We need the outer wall of a small melting furnace's hot section, 3,000 a year. Heights are from the wall's lower edge: a welded-in floor disc, 181.6 mm across and 2 mm thick, has its underside at 1 mm; fibre insulation 181.4 mm across fills the inside; and a cover ring with a skirt of 184.6 mm bore fits over the top, its underside at 196.2 mm, where it must press on a felt gasket and not on the wall. The skirt has four 3.8 mm screw holes at 191 mm, 45° each side of front and back. At the back a lid hinge is clamped on with four M4 screws, 9° each side of centre at 121 and 173 mm, and pulls with up to 200 N on one upper screw, against a 3 mm threaded plate inside, which a flat on the fibre clears. The wall gets hot and is in plain view.

The wall encloses and locates, while the melt's weight goes down through the insulation to the floor. So 1 mm DC01 is enough, laser cut flat, rolled and butt welded at the back. The seam is ground flush inside and out, since the floor disc leaves it only 0.2 mm, the ring's skirt 0.3 mm, and the hinge and its plate nothing.

- Outside diameter 184 mm leaves a 182 mm bore: 0.3 mm a side round the fibre and 0.2 mm round the floor disc.
- Height 195 mm stops 1.2 mm short of the cover ring, so the ring squeezes the gasket before it can touch steel.
- Four 2.7 mm pilots, 4 mm below the top edge, take 3.5 mm tapping screws through the ring's skirt.
- Four 4.5 mm holes pass the hinge screws. The threads are in the plate behind, because 1 mm of sheet would hold hardly more than one M4 thread.
- All holes are small, since large openings would make the sheet kink in the rolls.
- Silicone stove paint goes on after the floor is welded in.

The model, in FreeCAD:

```python
"""Drum."""

import FreeCAD as App
import Part
from FreeCAD import Vector

SHEET = 1.2
BOX_H = 103
CLEAR = {3: 3.4, 4: 4.5}  # clearance holes for M3 and M4
FOOT_H = 14
STANDOFF_H = 17
SPACER_H = 8
DRUM_D, DRUM_H, DRUM_T = 184, 195, 1
FLOOR_T = 2
FLOOR_UP = 1
RING_UP, RING_SCREW_DOWN = 2, 6  # top of the ring over the drum's rim; screws under that top
RING_SCREWS = [45 + 90 * i for i in range(4)]
RING_PILOT = 2.7
BOARD_H = 30
CHAMBER_H = 150
FLANGE_H = 17
HINGE_UP = 24
POST_DOWN = 115
POST_SCREWS = [(a, z) for a in (-9, 9) for z in (12, 64)]  # degrees from the back, height over the post's foot
Z_BOX = FOOT_H + SHEET + BOX_H
Z_DECK = Z_BOX + STANDOFF_H + SHEET
Z_FLOOR = Z_DECK + SPACER_H
Z_DRUM = Z_FLOOR - FLOOR_UP
Z_CHAMBER = Z_FLOOR + FLOOR_T + BOARD_H
Z_FLANGE = Z_CHAMBER + CHAMBER_H
Z_MOUTH = Z_FLANGE + FLANGE_H
Z_HINGE = Z_MOUTH + HINGE_UP
Z_POST = Z_HINGE - POST_DOWN


def radial(angle, r, z):
    """A place on a round wall, its z pointing outward."""
    turn = App.Rotation(Vector(0, 0, 1), angle)
    return App.Placement(turn.multVec(Vector(r, 0, z)), turn * App.Rotation(Vector(0, 1, 0), 90))


def hole(place, radius):
    """A cutter through the drum's wall."""
    cutter = Part.makeCylinder(radius, 4 * DRUM_T, Vector(0, 0, -2 * DRUM_T))
    return cutter.transformed(place.toMatrix())


drum = Part.makeCylinder(DRUM_D / 2, DRUM_H)
drum = drum.cut(Part.makeCylinder(DRUM_D / 2 - DRUM_T, DRUM_H))

holes = [hole(radial(a, DRUM_D / 2, DRUM_H + RING_UP - RING_SCREW_DOWN), RING_PILOT / 2) for a in RING_SCREWS]
holes += [hole(radial(90 + a, DRUM_D / 2, Z_POST - Z_DRUM + z), CLEAR[4] / 2) for a, z in POST_SCREWS]
drum = drum.cut(holes)

result = drum
Part.show(result)
```
